We need a swinging latch that holds an indoor enclosure's door shut and lets it slam closed.

Take the pivot as datum, with x to the right and y toward the back. The latch turns on a fixed spacer, Ø8 and 2.6 mm long between washers. The shut door's sheet lies from y −31 to −29.5, and the latch comes through a notch whose right edge is at x 4.5. Just behind it, the frame's lip (y −29.5 to −28) has a notch from x −23.9 to 0; its ends are to stop the latch when engaged and after 9° of release.

A tension spring with a 0.9 mm wire hook pulls to the right with 23 N, 12 mm in front of the pivot. The user may pull the door with 100 N. The front end must take a hook stick or padlock up to 9 mm thick. Make 2,000 a year.

The latch is a flat hook, laser-cut from 2.5 mm S235 and zinc plated. At that thickness it has 0.1 mm of play on the 2.6 mm spacer, and its 8.2 mm hole turns freely on the Ø8.

The barb reaches x 8, so it overlaps the door's edge by 3.5 mm and stands 1 mm in front of the sheet. Turned 9°, its corner moves back to about x 3 and clears the edge. The sloping front edge lets the closing door push the latch aside.

The neck's right edge is at x 0 and rests on the lip when engaged; the left edge at x −19 meets the other end of the notch at 9°. The neck is 19 mm wide, so a 100 N pull about 16 mm off its middle bends it to only 11 MPa. The eye is 10.9 mm, with at least 3 mm of steel round it. A 2.5 mm hole takes the spring's hook.

With the 23 N spring, the latch does not surely hold the 100 N pull. The door bears on the barb 4.5 to 8 mm to the right of the pivot, which turns the latch toward release with 450 to 800 N·mm. That spring holds back only 276 N·mm, or a pull of 35 to 61 N, and the rest is left to friction. The spring's designer is therefore asked for one that pulls with at least 70 N when the latch is engaged. At 12 mm from the pivot that gives 840 N·mm, which holds the 100 N even at the barb's tip. A hook of up to 1.3 mm wire fits the 2.5 mm hole. To release the latch, the user then starts it with about 19 N at the eye, 44.5 mm in front of the pivot, instead of 6 N.

CAD program (build123d, mm):

```python
"""Latch."""

from build123d import *

PLATE = 2.5
SPACER = (8, 4.1, 2.6)
LATCH_BACK = -19
LATCH_NECK = 0
LATCH_BARB = 8
LATCH_EYE = (4.2, -12)
HOOK_HOLE = 2.5
SUBTRACT = Mode.SUBTRACT


class Outline(BaseSketchObject):
    """A polygon; a third number rounds that corner."""

    def __init__(self, *corners, mode=Mode.ADD):
        face = Polygon(*[c[:2] for c in corners], align=None, mode=Mode.PRIVATE).face()
        for x, y, radius in [c for c in corners if len(c) == 3]:
            face = face.fillet_2d(radius, [face.vertices().sort_by_distance((x, y, 0))[0]])
        super().__init__(face, mode=mode)


def circles(d, *places, mode=SUBTRACT):
    with Locations(*places):
        Circle(d / 2, mode=mode)


with BuildPart() as latch:
    with BuildSketch():
        Outline((LATCH_BACK, 8.5, 1.5), (LATCH_BACK, -32, 8), (-11.5, -57.5, 7), (-0.5, -57.5, 7), (LATCH_BARB, -33.5, 1), (LATCH_BARB, -32),
                (LATCH_NECK, -32), (LATCH_NECK, -17.5, 1.5), (LATCH_BARB, -17.5, 2), (LATCH_BARB, 8.5, 1.5))
        circles(10.9, (-6, -44.5))
        circles(SPACER[0] + 0.2, (0, 0))
        circles(HOOK_HOLE, LATCH_EYE)
    extrude(amount=PLATE)

result = latch.part
```
